Hose water must stay out of the encoder on a motor's rear, where a plastic cover meets a flat aluminium face at about 100 °C. Seen from the shaft's axis, the cover's foot is a 42.2 mm square with its corners cut back to 14.6 mm, plus a hood 22.6 mm wide that reaches 31 mm up. Four round spigots of 4.4 mm at 21.6 mm radius (58° and every 90° on) hold the cover 0.6 mm off the metal, and a 2.1 mm pin passes at 8.2 mm across and 23 mm up. The cover's screws run through the spigots, which stand in 4.6 mm sinks in the metal. The foot is a rim 1.8 mm wide, with a 5.8 mm boss round each spigot that is chamfered to 5 mm at the foot. The encoder's lead leaves through an arch in the hood's top wall, open at the foot; its rubber grommet is in place before the cover slides over it, and stands on the seal. The encoder inside is 36 mm in diameter. The seal between the two faces is the part to design, 20,000 a year.

The spigots fix the gap at 0.6 mm, so a sheet of 0.8 mm is squeezed by a quarter whatever the screws do. Silicone keeps its spring at 100 °C, and a flat shape with plain holes can be die-cut. The die must be milled from solid steel, which holds about 0.1 mm: a steel-rule die can be out by 0.25 mm, too much for the 0.6 mm strips outside the spigots.

The outline follows the cover's foot, so a fitter can see which way is up. Turned over it looks the same, so the holes must show which face goes down: they meet the sinks one way only. The opening is a plain circle of 36.2 mm, which clears the encoder and leaves 3 mm of rubber at the middle of the three sides without the hood. Under the hood the sheet stays whole apart from a 2.5 mm hole for the pin.

The tight places are at the spigots. Their holes leave only about 0.6 mm toward the outer edge, all of it under the cover's foot. Toward the encoder they leave 1.3 mm, but the chamfered bosses squeeze only (5 - 4.6) / 2 = 0.2 mm of it against the metal round the sinks, and no other rubber stops water that comes down a screw's hole. That is too little, so I ask the cover's designer to leave the chamfer off and keep the bosses' 5.8 mm down to the foot. They then squeeze (5.8 - 4.6) / 2 = 0.6 mm, against 0.5 mm between the sinks and the outer edge, and their feet still pass the encoder with 21.6 - 2.9 - 18 = 0.7 mm to spare. The gasket needs no change for this, as its rubber reaches past the full bosses, but as long as the chamfer stays, water may get in by the screws. The gasket can't hang on the spigots while the cover goes on, as it would shut the arch before the grommet is in. It is laid on the metal first, then comes the lead with its grommet, then the cover. The holes fit the spigots closely, so each must lie true over its sink, or a spigot pinches the rubber and the cover stands off.

The model, in OpenSCAD:

```openscad
// Cover gasket.

$fn = 96;

COVER = 42.2;
COVER_FLUTE_AT = 14.6;
COVER_FLUTE_R = 4.8;
COVER_LOBE_R = 1.2;
HOOD_W = 22.6;
HOOD_TOP = 31;
COVER_SCREW_R = 21.6;
COVER_SCREWS = [58, 148, 238, 328];
COVER_GASKET_T = 0.8;
GASKET_WEB = 3;
COVER_STOP_D = 4.4;
COVER_KEY_AT = [8.2, 23];
COVER_KEY_HOLE = 2.5;
eps = 0.01;

function polar(radius, angle) = radius * [cos(angle), sin(angle)];

// The arc that rounds corner p between its neighbours a and b.
function corner_arc(a, p, b, r) =
    let (
        u = (a - p) / norm(a - p),
        v = (b - p) / norm(b - p),
        half = acos(u * v) / 2,
        centre = p + (u + v) / norm(u + v) * r / sin(half),
        start = p + u * r / tan(half) - centre,
        from = atan2(start[1], start[0]),
        sweep = -sign(cross(u, v)) * (180 - 2 * half),
        steps = max(1, round($fn * abs(sweep) / 360))
    )
    [for (i = [0:steps]) centre + polar(r, from + sweep * i / steps)];

// A face through [u, v, corner radius].
module rounded_outline(points) {
    n = len(points);
    xy = [for (p = points) [p[0], p[1]]];
    polygon([
        for (i = [0:n - 1])
            each corner_arc(xy[(i + n - 1) % n], xy[i], xy[(i + 1) % n], points[i][2])
    ]);
}

// The corners of a square with a flute at each corner.
function fluted_corners(width, flute_at, flute_r, lobe_r) =
    let (
        side = width / 2,
        quarter = [
            [side, flute_at, lobe_r],
            [flute_at, flute_at, flute_r],
            [flute_at, side, lobe_r]
        ]
    )
    [
        for (t = [[1, 0], [0, 1], [-1, 0], [0, -1]])
            for (p = quarter)
                [p[0] * t[0] - p[1] * t[1], p[0] * t[1] + p[1] * t[0], p[2]]
    ];

// The corners of the cover's outline on the metal face, with the hood on top.
function cover_foot() =
    let (
        corners = fluted_corners(COVER, COVER_FLUTE_AT, COVER_FLUTE_R, COVER_LOBE_R),
        hood = HOOD_W / 2
    )
    concat(
        [for (i = [0:2]) corners[i]],
        [
            [hood, COVER / 2, 1],
            [hood, HOOD_TOP, 1],
            [-hood, HOOD_TOP, 1],
            [-hood, COVER / 2, 1]
        ],
        [for (i = [3:len(corners) - 1]) corners[i]]
    );

module gasket() {
    difference() {
        linear_extrude(COVER_GASKET_T)
            rounded_outline(cover_foot());
        translate([0, 0, -eps])
            linear_extrude(COVER_GASKET_T + 2 * eps) {
                circle(COVER / 2 - GASKET_WEB);
                for (a = COVER_SCREWS)
                    translate(polar(COVER_SCREW_R, a))
                        circle(d = COVER_STOP_D);
                translate(COVER_KEY_AT)
                    circle(d = COVER_KEY_HOLE);
            }
    }
}

gasket();
```
